This link joins two joints of a small robot arm whose axes cross at right angles. Datum: the crossing point.

- Incoming joint, along -x: a hub 67.9 mm across enters 12 mm deep; the link's face there is at 53 mm. The hub has four radial M4 threads, 6 mm in from that face, and a notch for a 4 mm pin.
- Outgoing joint, along y: its cartridge enters from the face at y = 58 mm. It has a 68 mm flange seated 22 mm deep, four M3 screws and a 3 mm dowel on a 61 mm circle, and a 69.5 mm seal in the first 5 mm. Behind the flange it is 53 mm across and ends 84 mm from the face; the cable loops of its plugs reach 103 mm.
- A 5 mm cable passes from the hub round the cartridge's rim.
- A cap with a 69.6 mm lip closes the rear. It is hollow, 4.5 mm deep, and two 3 mm screws hold it through the barrel's wall, 6 mm in from the rear face.
- Load: 30 N m from either joint's brake, and a 5 kg tool.
- 40 a year.

A cutter reaches both crossing bores from their open ends, but would turn most of a block into chips; one sand core forms the hollow whole. At 40 a year I sand cast it in A356, mill the three openings, drill and paint it.

The barrel is 78 mm across and 100 mm long, from y = 58 to -42 mm. That houses the 84 mm cartridge and leaves 16 mm behind it. The plugs' cable loops need 19 mm, and take the last 3 mm from the cap's 4.5 mm hollow. Its chamber is 69 mm wide with a 4.5 mm wall; round a 53 mm cartridge this leaves 8 mm for the 5 mm cable. A ledge 22 mm deep narrows the bore to 54 mm and takes the cartridge's screws.

The socket is bored to 68 mm, 12 mm deep, with 5 mm of wall for countersunk radial screws. At 30 N m each of the four bears 30 / 0.034 / 4 = 221 N, and a pressed pin sets the angle.

The barrel swells by 3 mm at mid-length, and a 5 mm blend joins it to the socket.

The milled openings alone would hold neither cartridge, hub nor cap, and would leave the hub's angle free. So twelve holes are drilled:

- In the ledge, on the 61 mm circle: four M3 threads 7 mm deep, at 45° to x and z, and a reamed 3 mm dowel hole 7 mm deep on the -x side.
- In the socket's wall: four 4.5 mm holes countersunk for M4, 6 mm in from the face and at 45° to y and z, and a reamed 4 mm pin hole on the +z side, 7 mm in.
- In the barrel's wall, 6 mm in from the rear face: two opposite 3.4 mm holes, countersunk for the cap's screws, 15° off z and toward +x on top.

The part in CadQuery (millimetres):

```python
"""Wrist housing."""

import math
import cadquery as cq

WRIST_DROP, WRIST_SOCKET, WRIST_LONG = 58, 53, 100
CROWN = 3
CAP_SEAT = 12
BARREL, WALL, REDUCER, BOLTS, CAN = 78, 4.5, 68, 61, 53
BLEND = 5
SEAT = 22
SEAT_LEDGE = 10
SEAL = 5
SEAL_STEP = 1.5
SPIGOT = 12
LEAD_IN = 0.5
DRILL_POINT = 0.3
EAST = (1, 0, 0)
WEST = (-1, 0, 0)
BACK = (0, 1, 0)
FRONT = (0, -1, 0)

WRIST_BARREL = cq.Plane((0, WRIST_DROP, 0), WEST, BACK)
WRIST_PORT = cq.Plane((-WRIST_SOCKET, 0, 0), BACK, WEST)


def lathe(points, at):
    """Revolves a half section of (diameter, z) corners about the plane's normal."""
    half = cq.Workplane(cq.Plane(at.origin, at.xDir, -at.yDir))
    return half.polyline([(d / 2, z) for d, z in points]).close().revolve(360, (0, 0), (0, 1))


def bore(at, along, d, depth, tap=0, thread=0, sink=0):
    """A hole enters at "at" and is d across to "depth"; tapped holes have "tap" and "thread" (its length)."""
    top = tap or d
    points = [(0, -1.2), (sink + 2.4, -1.2), (top, (sink - top) / 2)] if sink else [(0, 0), (top, 0)]
    points += [(top, thread), (d, thread)] if tap else []
    points += [(d, depth), (0, depth + DRILL_POINT * d)]
    return lathe(points, cq.Plane(at, None, along))


def on_circle(mouth, d, degrees, z):
    """A place on a circle about a mouth's axis, at that height, and the way from it to the axis."""
    a = math.radians(degrees)
    place = mouth.toWorldCoords((d / 2 * math.cos(a), d / 2 * math.sin(a), z))
    return place, mouth.toWorldCoords((0, 0, z)) - place


def skin():
    """The outside of the link: its barrel and socket, blended where they meet."""
    r = BARREL / 2
    barrel = (
        cq.Workplane("XY", origin=(0, WRIST_DROP, 0))
        .moveTo(0, 0)
        .lineTo(-r, 0)
        .threePointArc((-r - CROWN, -WRIST_LONG / 2), (-r, -WRIST_LONG))
        .lineTo(0, -WRIST_LONG)
        .close()
        .revolve(360, (0, 0), (0, 1))
    )
    socket = cq.Workplane("YZ", origin=(-WRIST_SOCKET, 0, 0)).circle(r).extrude(WRIST_SOCKET)
    return barrel.union(socket).edges("%BSPLINE").fillet(BLEND)


def room():
    """The hollow of the link, as machined."""
    spigot = BARREL - 10
    way = spigot - 6
    port = lathe([
        (0, 0), (spigot + 2 * LEAD_IN, 0), (spigot, -LEAD_IN), (spigot, -SPIGOT),
        (way, -SPIGOT), (way, -WRIST_SOCKET), (0, -WRIST_SOCKET),
    ], WRIST_PORT)
    front_end = cq.Workplane(WRIST_BARREL).circle((BARREL - 1) / 2).extrude(-(SEAT + SEAT_LEDGE + 3))
    cap_end = cq.Workplane(WRIST_BARREL).workplane(offset=-WRIST_LONG).circle((BARREL - 1) / 2).extrude(CAP_SEAT + 3)

    # Seal seat, reducer seat, ledge, chamber and cap seat
    chamber = BARREL - 2 * WALL
    seal, ledge, cap = REDUCER + SEAL_STEP, CAN + 1, chamber + 1
    shoulder = -SEAT - SEAT_LEDGE - 3
    barrel = lathe([
        (0, 0), (seal + 2 * LEAD_IN, 0), (seal, -LEAD_IN), (seal, -SEAL),
        (REDUCER, -SEAL), (REDUCER, -SEAT),
        (ledge, -SEAT), (ledge, -SEAT - SEAT_LEDGE),
        (chamber, shoulder), (chamber, CAP_SEAT - WRIST_LONG + 2),
        (cap, CAP_SEAT - WRIST_LONG + 2), (cap, LEAD_IN - WRIST_LONG),
        (cap + 2 * LEAD_IN, -WRIST_LONG), (0, -WRIST_LONG),
    ], WRIST_BARREL)
    barrel = barrel.edges(cq.selectors.NearestToPointSelector((0, WRIST_DROP + shoulder, 0))).fillet(2)
    return port.cut(front_end).cut(cap_end).union(barrel)


def wrist_holes():
    barrel, port, quarters = WRIST_BARREL, WRIST_PORT, (45, 135, 225, 315)
    return [
        *(bore(on_circle(barrel, BOLTS, a, -SEAT)[0], FRONT, 2.5, 8, tap=3, thread=7) for a in quarters),  # cartridge's screws
        bore(on_circle(barrel, BOLTS, 0, -SEAT)[0], FRONT, 3, 7),  # cartridge's dowel, on the -x side
        *(bore(*on_circle(port, BARREL - 0.6, a, -SPIGOT / 2), 4.5, 5.5, sink=2.24 * 4) for a in quarters),  # hub's radial screws
        bore(*on_circle(port, BARREL + 1, 270, -7), 4, 7),  # pin for the hub's notch, on the +z side
        *(bore(*on_circle(barrel, BARREL + 0.4, a, 6 - WRIST_LONG), 3.4, WALL + 1, sink=2.24 * 3) for a in (105, 285)),  # cap's screws, 15 degrees off z
    ]


def make_wrist_housing():
    housing = skin().cut(room())
    for hole in wrist_holes():
        housing = housing.cut(hole)
    return housing


result = make_wrist_housing()
```
